- The job: keep water and dust off the encoder at the rear of a servo motor, and carry the feedback cable's outlet.
- Datum: the shield's rear face z = 0 and the motor's axis; +y to the outlet.
- Shield: rim 52.94 across, 2.4 high; O-ring 53 × 1 round it; M2.5 threads 4.7 deep at (±27.2, ±17.2), for screws 8 long.
- Inside: a board 48 across from z = 10.4 to 12, and wires looping up to z = 19.95.
- Outlet cap: 26 wide, from z = 1.1 to 19.6, on a flat at y = 30. Its wire slot is 10.6 × 3.6 at z = 14.1; two M2.5 threads at x = ±10, z = 16.3.
- M5 screw heads, 8.5 across, must pass from behind at (±24.75, ±24.75).
- Up to z = 25; IP65; about 100 °C.
- 10,000 a year.

This is a deep cup with ears and one flat, which suits die casting in A380. It also shields the board and spreads its heat, which a plastic cup would do poorly.

The cup is 22.4 mm long with a 2.2 mm end, so its floor lies at 20.2, just over the wires. Inside it starts at 51.9 mm and narrows with the draft; the board still has about 1.4 mm all round. Outside it is 59.4 mm, round at the corners, which leaves the M5 heads free.

The face lands metal to metal on the shield. A recess 0.75 mm deep and 55.8 across holds the O-ring, so its depth alone sets the squeeze, 25%. A 53 mm bore pilots on the rim.

Four ears 4 mm thick leave 4 mm of each screw in the shield. The pad is milled flat at y = 30 for the gasket. The slot breaks through to the inside, but the two cap threads stay blind.

The model, in CadQuery:

```python
"""Encoder cover."""

import math
import cadquery as cq

FRAME = 60
HALF = FRAME / 2
STEP = 20  # the corners are stepped back to this, to reach the mounting screws
STEP_OUTER_R = 2
FACE_R = 38
DRAFT = 1.5  # die castings, outside
CORE_SLOPE = math.tan(math.radians(3))  # die castings, inside
STOCK = 0.6  # on the machined faces of the castings
PITCH = {2.5: 0.45, 3: 0.5, 4: 0.7}
POINT = math.tan(math.radians(31))  # depth of a 118 degree drill point, to its radius
BODY_AT = 11
BODY_LEN = 56
REAR_AT = BODY_AT + BODY_LEN
REAR_LEN = 9.1
PAD_W = 27.4
RIM_D = 53
RIM_H = 2.4
SLOT_L, SLOT_W, SLOT_DEPTH = 10.6, 3.6, 5.5  # way of the cores under each cap
CAP_TAP = 3.7
SMALL_HOLE = 2.9
COVER_AT = REAR_AT + REAR_LEN
COVER_LEN = 22.4
COVER_D = 59.4
COVER_R = 3
COVER_BORE = 51.9
COVER_END_T = 2.2
COVER_GLAND_D, COVER_GLAND_DEPTH = 55.8, 0.75  # for an O-ring round the pilot, with 25% of squeeze
EAR_T = 4
EAR_XY = (27.2, 17.2)
PAD_LEN = 19.9
FEEDBACK_CAP_AT = 90.2
FEEDBACK_CAP_SCREW = (10, 2.2)


def section(points):
    """A half section of (radius, z), revolved."""
    return cq.Workplane("XZ").polyline(points).close().revolve(360, (0, 0, 0), (0, 1, 0))


def drafted(sketch, start, end, angle=DRAFT):
    """The sketch raised from z = start to end, narrowing on the way by that angle."""
    return cq.Workplane("XY", origin=(0, 0, start)).placeSketch(sketch).extrude(end - start, taper=angle)


def tapped_hole(d, depth, origin):
    """A blind metric thread and its core hole, from the origin toward -y."""
    core, floor = (d - PITCH[d]) / 2, depth + 1.6 * PITCH[d]
    return (
        cq.Workplane("XY", origin=origin)
        .polyline([(0, 0), (d / 2, 0), (d / 2, -depth), (core, -depth), (core, -floor), (0, -floor - core * POINT)])
        .close()
        .revolve(360, (0, 0, 0), (0, 1, 0))
    )


def pad_stock(width):
    """The cast flat under a cap, with its stock for milling."""
    x, low, high = width / 2, HALF - 4.5, HALF + 0.9
    return (
        cq.Sketch()
        .polygon([(-x, low), (x, low), (x, high), (-x, high), (-x, low)])
        .vertices(">Y")
        .fillet(0.8)
    )


def cap_seat(screw, z):
    """What is cut for an outlet cap: its flat, the slot for the cores and two threads."""
    # the flat under an outlet cap, with x across the motor
    top_face = cq.Plane(origin=(0, HALF, z), xDir=(1, 0, 0), normal=(0, 1, 0))
    seat = cq.Workplane(top_face).rect(FRAME, FRAME).extrude(2)
    seat = seat.union(cq.Workplane(top_face).slot2D(SLOT_L, SLOT_W).extrude(-SLOT_DEPTH))
    for side in (-1, 1):
        seat = seat.union(tapped_hole(2.5, CAP_TAP, (side * screw[0], HALF, z + screw[1])))
    return seat


COVER_CONTOUR = [(COVER_GLAND_D / 2, 0), (COVER_GLAND_D / 2, COVER_GLAND_DEPTH), (RIM_D / 2 + 0.2, COVER_GLAND_DEPTH), (RIM_D / 2, COVER_GLAND_DEPTH + 0.2),
                 (RIM_D / 2, RIM_H + 0.5), (COVER_BORE / 2 - 1, RIM_H + 0.5)]


def ears():
    return cq.Sketch().rect(COVER_D + 0.2, 2 * (STEP - 0.2)).vertices().fillet(STEP_OUTER_R)


def cover_casting():
    floor, bore = COVER_LEN - COVER_END_T, COVER_BORE / 2
    outer_top = COVER_D / 2 - (COVER_LEN + STOCK) * math.tan(math.radians(DRAFT))
    bore_top = bore - (floor + STOCK) * CORE_SLOPE * 0.75
    shell = (
        section([(0, -STOCK), (COVER_D / 2, -STOCK), (outer_top, COVER_LEN), (0, COVER_LEN)])
        .faces(">Z").edges().fillet(COVER_R)
    )
    core = (
        section([(0, -STOCK), (bore, -STOCK), (bore_top, floor), (0, floor)])
        .faces(">Z").edges().fillet(1.5)
    )
    return (
        shell
        .union(drafted(ears(), -STOCK, EAR_T))
        .union(drafted(pad_stock(PAD_W - 0.6), -STOCK, PAD_LEN))
        .cut(core)
    )


ear_holes = (
    cq.Workplane("XY", origin=(0, 0, -1))
    .rarray(2 * EAR_XY[0], 2 * EAR_XY[1], 2, 2)
    .circle(SMALL_HOLE / 2)
    .extrude(EAR_T + 1)
)

cover = (
    cover_casting()
    .cut(section([(FACE_R, 0), *COVER_CONTOUR, (COVER_CONTOUR[-1][0], -2), (FACE_R, -2)]))
    .cut(ear_holes)
    .cut(cap_seat(FEEDBACK_CAP_SCREW, FEEDBACK_CAP_AT - COVER_AT))
)

result = cover
```
